In a drone's peristaltic spray pump, three rollers on a turning carrier squeeze a soft tube flat against a round track. This is one of the rollers.

- It turns on a fixed, hardened pin of 6 mm, 15.9 mm from the pump's axis.
- The track's radius is 25 mm. The tube is 9.6 mm outside and 6.4 mm inside, and must close fully without being crushed.
- The carrier's two faces are 14.4 mm apart.
- The carrier makes up to 700 rpm; take 140 N on one roller.
- No one will ever oil it, and spray may reach it if the tube leaks.
- 36,000 are needed each year.

With no oiling in service, the roller has to be its own bearing. Oil-filled sintered bronze does that in one piece, and at 36,000 a year pressing and sizing cost less than turning. Two ball bearings would cost more and could rust.

Two tube walls measure 3.2 mm. A gap of 2.6 mm closes the tube with 0.6 mm of squeeze, so the radius is 25 - 2.6 - 15.9 = 6.5 mm: a roller of 13 mm.

It is 14 mm long, with 0.2 mm of play at each end. The flattened bore of the tube is about 10 mm wide, which leaves 2 mm on each side for cover and a chamfer.

The bore is 6.05 mm. Rolling on the tube, the roller makes about 2,400 rpm on its pin, or 0.76 m/s. The pressure is 140 N / (6 x 14 mm) = 1.7 MPa. Their product, 1.3 MPa m/s, is within what oil-filled bronze usually bears. A plain cylinder is also simple to press, but its outer edges would be sharp, and pressing leaves a burr on them. With its walls the flattened tube is about 13.2 mm wide, only 0.4 mm short of each end of the roller, and the squeeze spreads it further, so such edges could cut it. Both outer edges therefore have a chamfer of 0.8 mm at 45°, tumbled smooth; the 12.4 mm left at full diameter still covers the flattened bore with 1.2 mm over on each side.

The model, in build123d:

```python
"""Roller."""

import math
from functools import cache
from build123d import *

DRAFT = 1.5
ROLLER_D = 13
ROLLER_Z = (8, 22)
ROLLER_PIN = 6
ROLLER_BORE = ROLLER_PIN + 0.05
ROLLER_EDGE = 0.8  # chamfer of the outer edges, tumbled smooth to spare the tube


def lean(height, angle=DRAFT):
    """What a wall of this height moves in by its draft."""
    return abs(height) * math.tan(math.radians(angle))


def post(d, z0, z1, at=((0, 0),), taper=0, plane=Plane.XY, mode=Mode.ADD):
    """Round bosses of diameter d at z0; with taper they narrow toward z1."""
    tip = d / 2 - math.copysign(lean(z1 - z0, abs(taper)), taper)
    low, high = (d / 2, tip) if z1 > z0 else (tip, d / 2)
    with Locations(*[plane.location * Pos(x, y, (z0 + z1) / 2) for x, y in at]):
        Cone(low, high, abs(z1 - z0), mode=mode) if taper else Cylinder(d / 2, abs(z1 - z0), mode=mode)


def bore(d, z0, z1, at=((0, 0),), taper=0, plane=Plane.XY):
    post(d, z0, z1, at, taper, plane, Mode.SUBTRACT)


@cache
def make_roller():
    """Oil-filled bronze, which runs on a hardened pin."""
    with BuildPart() as roller:
        post(ROLLER_D, 0, ROLLER_Z[1] - ROLLER_Z[0])
        chamfer(roller.edges().filter_by(GeomType.CIRCLE), ROLLER_EDGE)
        bore(ROLLER_BORE, 0, ROLLER_Z[1] - ROLLER_Z[0])
    return roller.part


result = make_roller()
```
